Behind this panel, on the right side of a pallet carrier, stands a wheel's motor driver. The panel must come off by itself, sideways, to reach it. x is to the right of the vehicle's middle, y forward, heights from the floor.

Above it lies the deck, underside at 272. Screws come down through the deck at x 353, y 0, ±88, ±264 and ±290, all M4. Those at ±88 and ±264 also hold a hatch, which lies on the deck and covers the other three. At both ends a lug with an M5 thread faces outward at x 380, y ±366, height 220. Corner covers begin at y ±380.

It carries an emergency stop for a 22.3 mm hole at y 90, height 230, which is pressed hard by hand. A light strip, 720 x 12 mm, is stuck underneath at x 360 and shines down. Below 146 the scanners need a free view, and a skirt's wall stands at x 335. Keep the face within x 385. 40 a year.

A channel suits this place: the upper flange hangs from the deck, the lower one closes the body and carries the light, and both stiffen the face against a hand on the stop button. It is 2 mm DC01, laser cut, bent twice and powder coated.

The face stands at x 382, so its inner side meets the lugs. It runs from 146 to 272 and is 758 mm long, 1 mm short of each corner cover. The upper flange reaches in to x 340. Seven clinch nuts in it take the deck's screws, since 2 mm sheet is too thin for an M4 thread. The lower flange ends at x 336, 1 mm outside the skirt's wall.

Both flanges point inward and hook behind nothing. With the screws out, the panel pulls straight off. The face has the button's hole and two 5.5 mm holes for the lugs, and no others. Nothing else behind it reaches or looks out, so a further hole would only let dirt in.

CAD program (FreeCAD, mm):

```python
"""Right panel."""

import math
import FreeCAD as App
import Part
from FreeCAD import Vector

CLEAR = {3: 3.4, 4: 4.5, 5: 5.5, 6: 6.6, 8: 9, 10: 11}  # clearance holes, ISO 273
CLINCH_HOLE = 5.4
DECK_TOP = 275
DECK_T = 3
DECK_Z = DECK_TOP - DECK_T
SHELL_Z = 146  # lower edge of the upper shell; the scanners look out under it
PANEL_T, SEAM = 2, 1
SIDE_X, SIDE_Y = 382, 379  # white side panel
SLOT_X = 335
FLANGE_X = 340
SIDE_HATCH_X = 330
SIDE_HATCH_HOLES = [(23, y) for y in (-264, -88, 88, 264)]
SIDE_PANEL_FIXINGS = [(SIDE_HATCH_X + SIDE_HATCH_HOLES[0][0], y) for y in (-290, 0, 290)]  # they hold the panel while its hatch is off
BUTTON_HOLE = 22.3
SIDE_SCREW_Y = 366
SIDE_SCREW_Z = 220
SIDE_STOP_Y = 90
SIDE_STOP_Z = 230


def moved(points, at, turn=0):
    c, s = math.cos(math.radians(turn)), math.sin(math.radians(turn))
    return [(at[0] + c * x - s * y, at[1] + s * x + c * y) for x, y in points]


def sheet_section(path, t):
    """The section of a bent sheet: one face follows the path, the metal lies to its left, the inside radius is t."""
    outer = [Vector(x, 0, z) for x, z in path]
    ways = [(b - a).normalize() for a, b in zip(outer, outer[1:])]
    lefts = [Vector(-w.z, 0, w.x) for w in ways]
    inner = [p + (a + b) * (t / (1 + a.dot(b))) for p, a, b in zip(outer, [lefts[0], *lefts], [*lefts, lefts[-1]])]
    outer_radii, inner_radii = [0], [0]
    for k in range(1, len(path) - 1):
        convex = lefts[k - 1].dot(ways[k]) > 0
        outer_radii.append(2 * t if convex else t)
        inner_radii.append(t if convex else 2 * t)
    outer_radii.append(0)
    inner_radii.append(0)

    corners = outer + inner[::-1]
    radii = outer_radii + inner_radii[::-1]
    bends = []
    for k, (p, r) in enumerate(zip(corners, radii)):
        if r == 0:
            bends.append((p, p, p))
            continue
        u = (corners[k - 1] - p).normalize()
        v = (corners[(k + 1) % len(corners)] - p).normalize()
        half = u.getAngle(v) / 2
        start = p + u * (r / math.tan(half))
        middle = p + (u + v).normalize() * (r / math.sin(half) - r)
        end = p + v * (r / math.tan(half))
        bends.append((start, middle, end))

    edges = []
    for r, (start, middle, end), following in zip(radii, bends, bends[1:] + bends[:1]):
        if r > 0:
            edges.append(Part.Arc(start, middle, end).toShape())
        edges.append(Part.LineSegment(end, following[0]).toShape())
    return Part.Face(Part.Wire(edges))


SIDE_PANEL_HOLES = moved(SIDE_HATCH_HOLES, (SIDE_HATCH_X, 0))
SIDE_PANEL_NUTS = SIDE_PANEL_HOLES + SIDE_PANEL_FIXINGS
SIDE_SCREW_SEATS = [Vector(SIDE_X, y, SIDE_SCREW_Z) for y in (-SIDE_SCREW_Y, SIDE_SCREW_Y)]


def side_panel(stop_y):
    path = [(SLOT_X + SEAM, SHELL_Z), (SIDE_X, SHELL_Z), (SIDE_X, DECK_Z), (FLANGE_X, DECK_Z)]
    section = sheet_section(path, PANEL_T).translated(Vector(0, -SIDE_Y, 0))
    panel = section.extrude(Vector(0, 2 * SIDE_Y, 0))
    down, inward = Vector(0, 0, -1), Vector(-1, 0, 0)
    holes = [Part.makeCylinder(CLINCH_HOLE / 2, PANEL_T, Vector(x, y, DECK_Z), down) for x, y in SIDE_PANEL_NUTS]
    holes.append(Part.makeCylinder(BUTTON_HOLE / 2, PANEL_T, Vector(SIDE_X, stop_y, SIDE_STOP_Z), inward))
    holes += [Part.makeCylinder(CLEAR[5] / 2, PANEL_T, seat, inward) for seat in SIDE_SCREW_SEATS]
    return panel.cut(holes)


result = side_panel(SIDE_STOP_Y)
Part.show(result)
```
